Job: connect a small solar panel's steel rail to the head of its pole, so that the panel tilts by hand from 15 to 60 degrees from level and no further. 200 a year.

Interfaces, from the tilt bolt's axis:
- The pole head has a flat upright seat with an M8 thread. A horizontal ledge crosses the seat 11 mm below the axis, 17 mm wide and centred under it.
- The rail's flat 304 face lies 4 mm from the axis down the panel's slope, and spans 17 to 38 mm from it square to the panel. The part joins this face for good, on the side away from the panel's middle.

Loads: wind of 35 N at the panel's middle, 86 mm up the slope from the axis, from front or back. Outdoors for years.

Everything here happens in one plane, so the lug is a flat laser-cut plate, 5 mm of 304 to match the rail it is welded to. It needs no bend and no machining.

Round the 9 mm bolt hole is a 10 mm radius. It turns above the ledge with 1 mm to spare, and gives the bolt a face to clamp, whose friction holds the set angle.

The limits are cut into the outline. Two noses reach past the radius, placed so that one meets the ledge at 15 degrees and the other at 60, each 6 mm to the side of the axis. Wind gives 35 N × 86 mm = 3 N m; if the bolt slips, a nose takes 3 N m / 6 mm = 500 N.

At its limit each nose reaches 11.5 mm below the hole's centre, though the ledge lies at 11. The hole is 1 mm wider than the bolt, so with the bolt slack a loaded nose lifts the lug by 0.5 mm. With noses of 11 mm the panel would then go on by 0.5 mm / 6 mm = 0.083 rad, or 5 degrees, to 10 and 65 degrees. The longer nose meets the ledge up to 8 degrees early, and lifts the lug on the slack bolt as the panel is pushed on to its limit.

An arm rises from the hole to a straight edge that lies along the rail's flat face for 21 mm of weld, and stops where that face ends.

CAD program (build123d, mm):

```python
"""Tilt lug."""

from build123d import *

PLATE, PLATE_R = 3, 4  # panel rail: thickness, inside bend radius
CLEAR = {3: 3.2, 4: 4.5, 5: 5.5, 6: 6.6, 8: 9}  # clearance holes
TILT_RANGE, TILT_THREAD = (15, 60), 8
RAIL_BACK = 4
RAIL_LOW = 17
RAIL_TOP = 45
TILT_LUG_T, TILT_LUG_R, TILT_LEDGE, TILT_NOSE = 5, 10, 11, 6  # two noses of the lug meet the pole head's ledge

top = RAIL_TOP - PLATE - PLATE_R
play = (CLEAR[TILT_THREAD] - TILT_THREAD) / 2  # a loaded nose lifts the lug by this
flat, steep = (tuple(Vector(side * TILT_NOSE, -TILT_LEDGE - play).rotate(Axis.Z, angle))[:2] for side, angle in zip((-1, 1), TILT_RANGE))
with BuildPart() as lug:
    with BuildSketch():
        Circle(TILT_LUG_R)
        Polygon((-8, -4), flat, (0, -8), (8, -4), steep, (RAIL_BACK + 12, RAIL_LOW + 3), (RAIL_BACK + 6, top), (RAIL_BACK, top), (RAIL_BACK, RAIL_LOW - 1), (-6, 8), align=None)
        Circle(CLEAR[TILT_THREAD] / 2, mode=Mode.SUBTRACT)
    extrude(amount=TILT_LUG_T)

result = lug.part
```
